A robot's turret must not turn past its limits, so two M12 screw heads under it, 18 mm across at 165 mm radius, run against this part on the fixed base from either side. Heights being from the base's underside, the heads reach from 133 up to the turret's underside at 145, and the part sits on a boss at height 127 with M12 threads at (±40, 221) from the turret's axis, behind a drum of 148 mm radius. It must stay elastic at the drive's peak, 1,225 N m, and in a full-speed blow it should give way before the class 12.9 screws shear; a polyurethane pad 5 mm thick is bonded to each side, and 300 are made a year.

The bar is meant to bend before the M12 heads shear, so a ductile steel is right: S235, laser cut, drilled and powder coated.

A tongue 24 mm wide reaches in to 153 mm radius, past the whole screw head and 5 mm short of the drum. Plate of 15.88 mm brings its top to 142.9 mm: it overlaps the heads by almost 10 mm and clears the turret by 2 mm.

Peak torque gives 1,225 / 0.165 = 7.4 kN. The lever to the 5 mm root fillet is 34 mm and the section modulus 1,524 mm³, so the stress is 166 MPa, below the 235 MPa yield. The tongue yields right through at about 16 kN, well under what shears an M12 screw.

The root widens to 110 mm for two screws 80 mm apart, which resist the turning moment.

The model, in OpenSCAD:

```openscad
// Stop bar. The origin is on the turret's axis, and z = 0 is the bar's underside, which sits on the boss at height 127.

$fn = 96;

eps = 0.5;
CLEAR = 13;     // clearance hole for an M12 stop screw

BAR_T = 15.88;
BAR_NOSE = 153;
BAR_W = 24;
BAR_ROOT = [-55, 55, 204, 238];     // x from, x to, y from, y to
BAR_HOLES = [[-40, 221], [40, 221]];
BAR_R = 5;

// Rounds every corner of a flat shape, inner and outer.
module rounded(r) {
    offset(r = r) offset(delta = -r)
        offset(r = -r) offset(delta = r)
            children();
}

module outline() {
    rounded(BAR_R)
        polygon([
            [-BAR_W / 2, BAR_NOSE],
            [BAR_W / 2, BAR_NOSE],
            [BAR_W / 2, BAR_ROOT[2]],
            [BAR_ROOT[1], BAR_ROOT[2]],
            [BAR_ROOT[1], BAR_ROOT[3]],
            [BAR_ROOT[0], BAR_ROOT[3]],
            [BAR_ROOT[0], BAR_ROOT[2]],
            [-BAR_W / 2, BAR_ROOT[2]]
        ]);
}

difference() {
    linear_extrude(height = BAR_T) outline();

    // screw holes
    for (at = BAR_HOLES)
        translate([at[0], at[1], -eps])
            cylinder(d = CLEAR, h = BAR_T + 2 * eps);
}
```
